At the left foot of a robot, two thin plastic shells and the steel chassis have to be tied together, 100 times a year. Datum is the floor under the robot's centre, x rearward, y to the right. The shells are 3 mm thick, doubly curved, with their outside near y -195, and meet at x 0. The front one is joined to this part for good and has two dimples inside, 4 mm across and 2 deep, at x -19 and -5, height 54. The rear one must come off: its M3 screw enters at x 18, height 54, through a 4.5 mm hole. The chassis' top is at height 44, with an M4 thread at 14/-162, and the formed shells scatter by half a millimetre. A shopper may pull with 150 N.

The outer face has to follow a curved shell closely enough for a thin bond line. Printing in PA12 gives that face without a tool.

The block is 52 long, 19 high and about 11 thick. It reaches from 24 mm in front of the seam, where it is bonded, to 28 mm behind it, where the rear shell lies over it. Two pegs of 3.8 drop into the dimples and hold the place while the glue sets. Its face stays 0.15 off the shell for the glue. Behind the seam, a 4 mm hole takes a brass M3 insert, as threads in nylon would not survive repeated opening.

A pad, 25 wide and 6 thick, lies on the chassis. Its hole is 5.5 for an M4 screw with a flanged head, which takes up the scatter. If 150 N lifts the shell, 27 mm outside the edge of the screw's head, the pad sees 4,050 / 150 = 27 MPa, about two thirds of what PA12 bears.

CAD program (FreeCAD, mm):

```python
"""Left foot block. Pegged and bonded in a front shell, it reaches behind the seam, where an insert takes the rear shell's screw"""

import math
import FreeCAD as App
import Part
from FreeCAD import Vector

UP = Vector(0, 0, 1)
SIDES = (-1, 1)  # left, right
FLOAT = {3: 4.5, 4: 5.5}  # wide holes that take up the scatter of formed and bonded pieces, under flanged heads
INSERT_D = {3: 4, 4: 5}  # holes for brass inserts
WALL = 3  # formed from 5 mm sheet that is blown to a bubble first, so that the flanks stay thick
GLUE = 0.15  # bond line
SEAM_DRAFT = 0.06  # the slope at which straight flanks leave the seam
DIMPLE_DEPTH = 2
PEG_D = 3.8
LEG_ROWS = [  # z, then x and y from between the toes round the right foot to the heel
    (26, -116, 0, -120, 22, -166, 50, -184, 124, -142, 173, -62, 180, 0, 190, 44, 176, 70, 146, 104, 126, 158, 98, 186, 46, 186, 0),
    (58, -122, 0, -126, 22, -186, 48, -202, 130, -154, 187, -62, 192, 0, 203, 46, 189, 74, 152, 106, 128, 163, 100, 196, 48, 196, 0),
    (98, -112, 0, -116, 20, -176, 44, -186, 124, -142, 176, -58, 183, 0, 194, 44, 181, 70, 144, 100, 120, 152, 92, 184, 45, 184, 0),
    (136, -90, 0, -93, 18, -126, 42, -128, 104, -98, 149, -42, 161, 0, 164, 38, 156, 64, 130, 90, 106, 124, 78, 144, 39, 144, 0),
    (158, -60, 0, -60, 22, -61, 50, -60, 86, -47, 118, -22, 134, 0, 136, 26, 134, 54, 122, 75, 98, 88, 67, 93, 34, 93, 0),
    (200, -57, 0, -57, 22, -56, 50, -54, 84, -42, 115, -20, 131, 0, 133, 25, 131, 52, 119, 73, 95, 85, 65, 90, 33, 90, 0),
    (280, -57, 0, -57, 20, -56, 46, -53, 77, -41, 105, -19, 121, 0, 123, 24, 121, 50, 110, 70, 88, 81, 60, 86, 30, 86, 0),
    (382, -49, 0, -49, 17, -48, 38, -44, 63, -34, 84, -16, 97, 0, 99, 20, 97, 42, 88, 59, 70, 70, 48, 75, 24, 75, 0)]
BLOCK_PEGS = (-12, 7)  # x of the pegs' middle, and half their distance
FOOT_SCREW, PAD_T = (14, 162), 6
CHASSIS_Z = 34
CHASSIS_T = 10
CHASSIS_TOP = CHASSIS_Z + CHASSIS_T
FAR = 300  # beyond any shell
UNDER = WALL + GLUE


def facing(point, way, x):
    """A place at point whose z axis looks that way."""
    return App.Placement(point, App.Rotation(x, way.cross(x), way, "ZXY"))


def slab(x0, x1, y0, y1, z0, z1):
    return Part.makeBox(abs(x1 - x0), abs(y1 - y0), abs(z1 - z0), Vector(min(x0, x1), min(y0, y1), min(z0, z1)))


def rod(d, z0, z1):
    return Part.makeCylinder(d / 2, abs(z1 - z0), Vector(0, 0, min(z0, z1)))


def pointed(d, depth):
    """A cylinder up z that ends in a drill's point, depth above z = 0."""
    shoulder = depth - 0.3 * d
    return rod(d, -2, shoulder).fuse(Part.makeCone(d / 2, 0, 0.3 * d, Vector(0, 0, shoulder)))


def fair(rows):
    """Rows at close steps along the smooth curve that the given rows cage."""
    def mix(*parts):
        return tuple(sum(w * r[k] for w, r in parts) for k in range(len(rows[0])))
    for _ in range(2):
        middles = [mix((1 / 2, a), (1 / 2, b)) for a, b in zip(rows, rows[1:])]
        knees = [mix((1 / 8, a), (3 / 4, b), (1 / 8, c)) for a, b, c in zip(rows, rows[1:], rows[2:])] + [rows[-1]]
        rows = [rows[0], *(r for pair in zip(middles, knees) for r in pair)]
    return rows


def lobed(z, *xy):
    half = list(zip(xy[::2], xy[1::2]))
    ring = half[6:] + [(x, -y) for x, y in half[-2:0:-1]] + half[:6]
    return [Vector(x, y, z) for x, y in fair(ring[-2:] + ring + ring[:3])[8:8 + 4 * len(ring):2]]


SECTIONS = [lobed(*row) for row in fair(LEG_ROWS)]


def spline(points, start, end):
    """A smooth cubic edge through points at parameters 0, 1, 2..., with the given derivatives at its ends."""
    last = len(points) - 1
    poles = [points[0] + start * (1 / 3), *points[1:-1], points[-1] - end * (1 / 3)]
    for _ in range(40):  # settles the poles until the curve meets every point
        for i in range(1, last):
            before = 1 / 4 if i == 1 else 1 / 6
            after = 1 / 4 if i == last - 1 else 1 / 6
            poles[i] = (points[i] - poles[i - 1] * before - poles[i + 1] * after) * (1 / (1 - before - after))
    curve = Part.BSplineCurve()
    curve.buildFromPolesMultsKnots(
        [points[0], *poles, points[-1]], [4] + [1] * (last - 1) + [4], [float(i) for i in range(last + 1)], False, 3)
    return curve.toShape()


def skin(depth=0):
    """The legs' outer body, or the body that lies depth under its surface."""
    net, wires = SECTIONS, []
    for i, ring in enumerate(net):
        below, above, n = net[max(i - 1, 0)], net[min(i + 1, len(net) - 1)], len(ring)
        points = [p + (ring[(k + 1) % n] - ring[k - 1]).cross(above[k] - below[k]).normalize() * depth for k, p in enumerate(ring)]
        level = points[0].z
        points = [Vector(p.x if k % (n // 2) else 0, p.y, p.z if 0 < i < len(net) - 1 else level) for k, p in enumerate(points)]
        edges = []
        for half in (points[:n // 2 + 1], points[n // 2:] + points[:1]):
            way = Vector(half[1].x, -math.copysign(half[1].x * SEAM_DRAFT, half[0].y), 0)
            edges.append(spline(half, way, Vector(-way.x, way.y, 0)))
        wires.append(Part.Wire(edges))
    return Part.makeLoft(wires, True, False, False, 8)


def entry(body, outside, inside):
    """The point where a line from outside first meets the body."""
    points = [v.Point for v in Part.makeLine(outside, inside).common(body).Vertexes]
    return min(points, key=lambda point: (point - outside).Length)


def spot(body, through, way):
    """The place, with z outward, where a line through that point leaves the skin going that way."""
    point = entry(body, through + way * FAR, through)
    face = min(body.Faces, key=lambda f: f.distToShape(Part.Vertex(point))[0])
    normal = face.normalAt(*face.Surface.parameter(point))
    normal = normal * math.copysign(1, normal.dot(way))
    return facing(point, normal, UP.cross(normal).normalize())


def peg_pair(middle, reach):
    """Two places on a shell's inner face, that far to either side of a spot and parallel to it."""
    inner = skin(WALL)
    along = middle.Rotation.multVec(Vector(1, 0, 0))
    outward = middle.Rotation.multVec(UP)
    starts = [middle.Base + along * (s * reach) for s in SIDES]
    return [facing(entry(inner, start, start - outward * 50), outward, along) for start in starts]


side = -1
x, z = 18, 54
low, high = CHASSIS_TOP, z + 9
back, out = x + 10, side * FAR
way = Vector(0, side, 0)
outer = skin()

block = slab(-24, back, side * 60, out, low, high).cut(skin(WALL + 11))

u, v = FOOT_SCREW
block = block.fuse(slab(2, back - 1, side * (v - 7), out, low, low + PAD_T)).removeSplitter()
block = block.cut(rod(FLOAT[4], 0, PAD_T).translated(Vector(u, side * v, low)))
block = block.common(skin(UNDER))

peg_x, reach = BLOCK_PEGS
for place in peg_pair(spot(outer, Vector(peg_x, 0, z), way), reach):
    block = block.fuse(pointed(PEG_D, DIMPLE_DEPTH - GLUE).transformed(place.toMatrix()))
block = block.removeSplitter()

place = spot(outer, Vector(x, 0, z), way)
block = block.cut(rod(INSERT_D[3], 0, -WALL - 9).transformed(place.toMatrix()))

result = block.removeSplitter()
Part.show(result)
```
